- Main deck of a folding quadcopter: arms below, electronics above. 1,000 a year.
- Datum: centreline, midway between the motor rows; y runs aft, in mm.
- Arm pivots at (±16, -84) and (±16, -11); stop sleeves at (±7.8, -79.3) and (±7.8, -6.3). All sleeves are 5.95 mm across and 8.55 mm long.
- Arms are 8 mm thick and need 0.15 mm of play. A 12.5 mm disc spring round each pivot must be pressed to 0.55 mm.
- Lock screws at (±33.4, -84) and (±32.4, 9.3). Lock and stop screws are M3, enter from below and end here.
- M3 standoffs stand above the pivots and at (±10, 73).
- Boards on 30.5 mm squares, M3, centred at y = -47 and 31; they need air.
- A capacitor 10 mm across lies on top along the centreline. A cable tie, 2.5 mm wide and 1 mm thick, holds it at y = 5 and passes through the plate on both sides of it.
- A front arm pushes up with about 145 N at its lock.

The arm's play settles the underside. Sleeves of 8.55 mm, less the 8 mm arm and 0.15 mm of play, must sink 0.4 mm into the plate. Each pivot therefore gets a round recess 12.7 mm wide and 0.4 mm deep, which also centres the spring and presses it to 0.4 + 0.15 = 0.55 mm. A 6.2 mm slot of the same depth takes the stop sleeve beside it.

Phenolic laminate, 2.5 mm thick, is routed with the underside up, so recesses and outline come from one setting. It is too thin to tap for M3. Twelve holes of 4.1 mm take press nuts from above, and the screws' pull seats them; four more take the transmitter's press standoffs from below. Standoff screws pass through 3.2 mm holes.

The deck is 40.6 mm wide at the waist and spreads into four lobes that reach past the lock screws, where the arms push. Openings of 16 × 20 mm under both boards let air through.

The part in CadQuery (millimetres):

```python
"""Middle plate."""

from math import atan2, cos, degrees, radians, sin
import cadquery as cq

SIDES = (1, -1)
PLATE_T = 2.5
M3_CLEAR = 3.2
CLINCH_HOLE = 4.1
MOUNT = 30.5  # standard square M3 pattern of flight stacks and video transmitters
STACK_Y, VTX_Y = -47, 31
TAIL_POST = (10, 73)
TIE_HOLE, TIE_HOLE_D = (14.8, 53.8), 2.5
GUIDE_R = 9.5
GUIDE_ANGLE = 150
RECESS_D, RECESS_W, RECESS_H = 12.7, 6.2, 0.4
FRONT = dict(pivot=(16, -84), lock=(33.4, -84))
REAR = dict(pivot=(16, -11), lock=(32.4, 9.3))
LOBES = [(21, -91, 4), (36.4, -94, 4), (39.2, -80.5, 3.5), (20.3, -76.6, 17), (20.3, -15.5, 18), (41.6, 9, 5),
         (33, 17, 8), (21.5, 21.3, 12)]
MIDDLE_EDGE = [(14, -98, 4), *LOBES, (17.3, 32, 10), (19, 42, 10), (19, 56.5, 5), (13.5, 62, 5), (13.5, 77, 3.4)]
STRUT_WINDOW = [(19.2, 5.6, 1.1), (28.4, 15.7, 1.1), (19.2, 21, 1.1)]
MIDDLE_VENTS = [(STACK_Y, 16, 20), (VTX_Y, 16, 20)]  # (y, width, length) under the boards
VENT_R = 4
CAPACITOR_D = 10
TIE_T = 1
TIE_DRILL = 3
CAPACITOR_TIE_Y = 5


def rounded(corners):
    """A closed outline through corners (x, y, radius)."""
    points = [c[:2] for c in corners]
    sketch = cq.Sketch().polygon(points + points[:1])
    for x, y, radius in corners:
        sketch = sketch.reset().vertices(cq.selectors.NearestToPointSelector((x, y, 0))).fillet(radius)
    return sketch.reset()


def flipped(corners):
    return [(-x, *rest) for x, *rest in reversed(corners)]


def symmetric(half):
    return half + flipped(half)


def pairs(*points):
    return [(side * x, y) for x, y in points for side in SIDES]


def mount_holes(y=0):
    return pairs((MOUNT / 2, y - MOUNT / 2), (MOUNT / 2, y + MOUNT / 2))


def polar(radius, angle):
    return radius * cos(radians(angle)), radius * sin(radians(angle))


def guide(arm):
    dx, dy = polar(GUIDE_R, GUIDE_ANGLE)
    return arm["pivot"][0] + dx, arm["pivot"][1] + dy


PIVOTS = pairs(FRONT["pivot"], REAR["pivot"])
LOCKS = pairs(FRONT["lock"], REAR["lock"])
GUIDES = pairs(guide(FRONT), guide(REAR))
POSTS = PIVOTS + pairs(TAIL_POST)
HOLES = [(M3_CLEAR, POSTS), (TIE_HOLE_D, pairs(TIE_HOLE)),
         (TIE_DRILL, pairs(((CAPACITOR_D + TIE_T) / 2, CAPACITOR_TIE_Y))),
         (CLINCH_HOLE, LOCKS + GUIDES + mount_holes(STACK_Y) + mount_holes(VTX_Y))]

plate = cq.Workplane("XY").placeSketch(rounded(symmetric(MIDDLE_EDGE))).extrude(PLATE_T)

for window in (STRUT_WINDOW, flipped(STRUT_WINDOW)):
    plate = plate.cut(cq.Workplane("XY").placeSketch(rounded(window)).extrude(PLATE_T))

for y, width, length in MIDDLE_VENTS:
    plate = plate.cut(
        cq.Workplane("XY").center(0, y).rect(width, length).extrude(PLATE_T).edges("|Z").fillet(VENT_R)
    )

for diameter, places in HOLES:
    plate = plate.cut(cq.Workplane("XY").pushPoints(places).circle(diameter / 2).extrude(PLATE_T))

for (px, py), (gx, gy) in zip(PIVOTS, GUIDES):
    slot = (
        cq.Workplane("XY")
        .center((px + gx) / 2, (py + gy) / 2)
        .slot2D(GUIDE_R + RECESS_W, RECESS_W, degrees(atan2(gy - py, gx - px)))
        .extrude(RECESS_H)
    )
    recess = cq.Workplane("XY").center(px, py).circle(RECESS_D / 2).extrude(RECESS_H).union(slot)
    plate = plate.cut(recess)

result = plate
```
